A small gear motor turns a toy's turret through this pinion. Heights are from the motor's front face.

- Motor shaft: 3 mm, 2.5 mm over its flat. The flat runs from 1.4 to 10 mm, where the shaft ends. A boss round the shaft is 0.7 mm high.
- Mating wheel: acetal, module 0.8, 66 teeth, profile shift −0.3, from 6.2 to 9.8 mm. Centre distance 31.2 mm.
- A fixed stop stands over the shaft at 10.3 mm.
- A clutch in the wheel slips at 0.12 N m, which is 0.022 N m at the pinion, in both directions.
- It must stay on the shaft without a screw.
- 50,000 a year.

The centre distance leaves 12 teeth, with a shift of +0.3 to match the wheel. That shift also just avoids undercut at so few teeth. The tooth force is only 0.022 / 0.0048 = 4.6 N, so a plastic pinion is ample. I mould it in PA6, because two different plastics wear less on each other than acetal on acetal.

The teeth are 4 mm long and overlap the 3.6 mm wheel by 0.2 mm at each end, so small errors in height don't matter.

The D-shaped bore is 2.94 mm, 0.06 mm under the shaft, and presses on. The flat carries the torque, and the press only keeps the pinion from creeping off. A hub 6.4 mm across and 3 mm long below the teeth gives that press 7 mm of length in all. It ends 2.3 mm above the motor's boss.

CAD program (FreeCAD, mm):

```python
"""Yaw pinion. z = 0 is the underside of the teeth, 6 mm above the motor's front face; z runs away from the motor."""

import math
import FreeCAD as App
import Part
from FreeCAD import Vector

PIN_DRAFT = 0.6
BACKLASH = 0.14
YAW_MODULE = 0.8
YAW_PINION_TEETH = 12
YAW_BEARING = 33


def tan(degrees):
    return math.tan(math.radians(degrees))


def polar(r, degrees):
    return Vector(r * math.cos(math.radians(degrees)), r * math.sin(math.radians(degrees)), 0)


def post(d, z0, z1):
    """A round of diameter d at z0 that narrows toward z1."""
    height = abs(z1 - z0)
    return Part.makeCone(d / 2, d / 2 - height * tan(PIN_DRAFT), height, Vector(0, 0, z0), Vector(0, 0, z1 - z0))


def gear_face(module, teeth, shift, phase=0):
    """Involute teeth of 20 degrees, the first at the angle phase."""
    pitch_r = module * teeth / 2
    base_r = pitch_r * math.cos(math.radians(20))
    root_r = pitch_r + module * (shift - 1.25)
    tip_r = pitch_r + module * (shift + 0.9)

    def involute(r):
        return math.sqrt(max((r / base_r) ** 2 - 1, 0)) - math.acos(min(base_r / r, 1))

    def half(r):
        return math.degrees((math.pi / 2 + 2 * shift * tan(20) - BACKLASH / 2) / teeth + involute(pitch_r) - involute(r))

    radii = (root_r, (root_r + tip_r) / 2 + 0.1 * module, tip_r)
    edges, ends = [], []
    for k in range(teeth):
        middle = phase + k * 360 / teeth
        rise = [polar(r, middle - half(r)) for r in radii]
        fall = [polar(r, middle + half(r)) for r in reversed(radii)]
        if ends:
            edges.append(Part.LineSegment(ends[-1][1], rise[0]).toShape())
        edges += [
            Part.Arc(*rise).toShape(),
            Part.LineSegment(rise[-1], fall[0]).toShape(),
            Part.Arc(*fall).toShape(),
        ]
        ends.append((rise[0], fall[-1]))
    closing = polar(root_r, phase + (2 * teeth - 1) * 180 / teeth)
    edges.append(Part.Arc(ends[-1][1], closing, ends[0][0]).toShape())
    return Part.Face(Part.Wire(edges))


def flatted(d, z0, z1):
    """A round of diameter d with a flat 0.5 deep, as on the motor's shaft; here it cuts the bore."""
    rod = Part.makeCylinder(d / 2, z1 - z0, Vector(0, 0, z0))
    return rod.common(Part.makeBox(1.5 * d - 0.5, 2 * d, z1 - z0, Vector(-d, -d, z0)))


pinion = gear_face(YAW_MODULE, YAW_PINION_TEETH, 0.3, YAW_BEARING + 180).extrude(Vector(0, 0, 4))
pinion = pinion.fuse(post(6.4, 0, -3))
pinion = pinion.cut(flatted(2.94, -3, 4))

result = pinion.removeSplitter()
Part.show(result)
```
